Under the nose of a toy quadcopter, a small camera must be held looking ahead and 25° down, and be covered against knocks. Its holder is 6 × 6 × 2.2 mm with a lens barrel 4.4 mm across and 3.6 long in front, and it is put in from above and glued. The belly has a round-bottomed opening of 6.5 mm radius; from that radius's centre (x left, y to the tail, z up), the frame offers a flat seat at z = 1.8 with pins of 1.3 mm at (±8.6, 0.9) and 1.4 mm screws at (±8.2, −3.9), and bosses of the cover press down at the screws at z = 2.8. We build 200,000 a year.

The opening suggests a bowl: 6.3 mm outside radius, 1 mm wall, 0.2 mm clear of the belly. I mould it in ABS, which is stiff enough to keep the camera's aim and takes glue well.

Two ears, 1 mm thick, fill the space between frame and bosses. Holes of 1.5 mm find the pins, so the piece is located before the screws clamp it. Three strokes, 3.7 mm wide, form each ear. At 3.6 mm they wouldn't quite meet, as the triangle between them has an inscribed radius of 1.815 mm, and would leave a pinhole under 0.1 mm long at about (±6.6, −1.1), which no mould can form.

The aim is moulded in, so nobody has to adjust it. Two notched ribs, 1.1 mm thick, carry the holder at 25° and set its depth, and two cheeks guide its sides with about 0.1 mm of play. The lens ends 5.9 mm from the centre, just inside the ball's surface. The cheeks stand almost 5 mm deep in the mould, where straight flanks would drag, so the flanks of ribs and cheeks taper by 0.5° a side, from 1.1 mm at the root to about 1 mm at the cheeks' tops. The ribs stand at x = ±2.65, so that they run into the cheeks. With the ribs 0.25 mm further in, a slot about 0.15 mm wide and almost 2 mm deep would part them, and the sliver of steel that forms it would break.

The lens hole is 4.7 mm wide and runs level, although the barrel slants. One slide from the front can then form it, and it still clears the barrel.

The model, in OpenSCAD:

```openscad
// Camera housing.

$fn = 96;
eps = 0.01;

WALL = 1;
DRAFT = 1;
PLAY = 0.1;
SPLIT_Z = 24.4;
CLEAR_D = 1.6;
BOSS_D = 3.2;
NOSE_SCREWS = [[8.2, -33.7], [-8.2, -33.7]];
BALL_Y = -29.8;
BALL_Z = 22.6;
BALL_R = 6.3;
LOOK_DOWN = 25;
LENS_FRONT = 5.9;
LENS_HOLE = 4.7;
LENS_HOLE_DROP = 2.25;
LENS_HOLE_FROM = 2.5;
LENS_L = 3.6;
HOLDER_W = 6;
HOLDER_L = 2.2;
CRADLE_X = 2.65;  // the ribs stand so far out that they run into the cheeks
CRADLE_T = 1.1;
CRADLE_SHOULDER = 1.6;
CRADLE_DRAFT = 0.5;
EAR_PINS = [[8.6, -28.9], [-8.6, -28.9]];
EAR_HOLE = 1.5;

rim = SPLIT_Z + WALL - BALL_Z;
face = LENS_FRONT - LENS_L;
floor = -HOLDER_W / 2;

// y and z of a point that lies so far along the line of sight and above it.
function in_camera(ahead, up) = [
    -up * sin(LOOK_DOWN) - ahead * cos(LOOK_DOWN),
    up * cos(LOOK_DOWN) - ahead * sin(LOOK_DOWN)
];

// A block that has its full size at z0 and narrows upward to z1.
module rib(x, y, width, length, z0, z1, draft) {
    lean = (z1 - z0) * tan(draft);
    translate([x, y, z0])
        linear_extrude(z1 - z0, scale = [1 - 2 * lean / width, 1 - 2 * lean / length])
            square([width, length], center = true);
}

// The camera's ball, drawn on upward from its widest line.
module bowl(radius, top) {
    rotate_extrude()
        polygon(concat(
            [for (i = [0 : $fn / 4]) let (a = i * 360 / $fn - 90) radius * [cos(a), sin(a)]],
            [[radius + top * tan(DRAFT), top], [0, top]]
        ));
}

module lens_hole(length) {
    // it runs straight ahead, as its slide does, and clears the slanting barrel
    translate([0, -LENS_HOLE_FROM, -LENS_HOLE_DROP])
        rotate([90, 0, 0])
            cylinder(d = LENS_HOLE, h = length);
}

// two notched ribs set the holder's depth, aim and horizon, and two cheeks lead it in
module cradle() {
    heel = in_camera(face - HOLDER_L - 0.4, floor);
    cheek = HOLDER_W / 2 + PLAY;
    middle = in_camera(face - HOLDER_L / 2, 0)[0];

    intersection() {
        bowl(BALL_R - WALL / 2, rim);
        for (side = [0, 1]) mirror([side, 0, 0]) {
            // each profile is drawn too thick, and cut to its tapered flanks
            intersection() {
                translate([CRADLE_X, 0, 0])
                    rotate([90, 0, 90])
                        linear_extrude(2 * CRADLE_T, center = true)
                            polygon([
                                heel,
                                in_camera(face, floor),
                                in_camera(face, floor + CRADLE_SHOULDER),
                                in_camera(BALL_R, floor + CRADLE_SHOULDER),
                                [-BALL_R, -BALL_R],
                                [heel[0] + 0.2, -BALL_R]
                            ]);
                rib(CRADLE_X, 0, CRADLE_T, 4 * BALL_R, WALL - BALL_R, rim, CRADLE_DRAFT);
            }
            intersection() {
                translate([0, middle, 0])
                    rotate([90, 0, 0])
                        linear_extrude(2 * CRADLE_T, center = true)
                            polygon([
                                [cheek - 0.05, -BALL_R],
                                [BALL_R, -BALL_R],
                                [BALL_R, 0.5],
                                [cheek + 0.55, 0.5],
                                [cheek + 0.05, -0.2]
                            ]);
                rib(0, middle, 4 * BALL_R, CRADLE_T, WALL - BALL_R, rim, CRADLE_DRAFT);
            }
        }
    }
}

// ears, located by the frame's pins and clamped by the nose screws
module ears() {
    translate([0, 0, rim - WALL])
        linear_extrude(WALL)
            difference() {
                for (i = [0 : len(NOSE_SCREWS) - 1])
                    hull()
                        for (p = [[0, BALL_Y], NOSE_SCREWS[i], EAR_PINS[i]])
                            translate([p[0], p[1] - BALL_Y])
                                circle(d = BOSS_D + 0.5);
                for (p = NOSE_SCREWS)
                    translate([p[0], p[1] - BALL_Y])
                        circle(d = CLEAR_D);
                for (p = EAR_PINS)
                    translate([p[0], p[1] - BALL_Y])
                        circle(d = EAR_HOLE);
            }
}

module housing() {
    difference() {
        union() {
            difference() {
                union() {
                    bowl(BALL_R, rim);
                    ears();
                }
                bowl(BALL_R - WALL, rim + eps);
            }
            cradle();
        }
        lens_hole(BALL_R);
    }
}

housing();
```
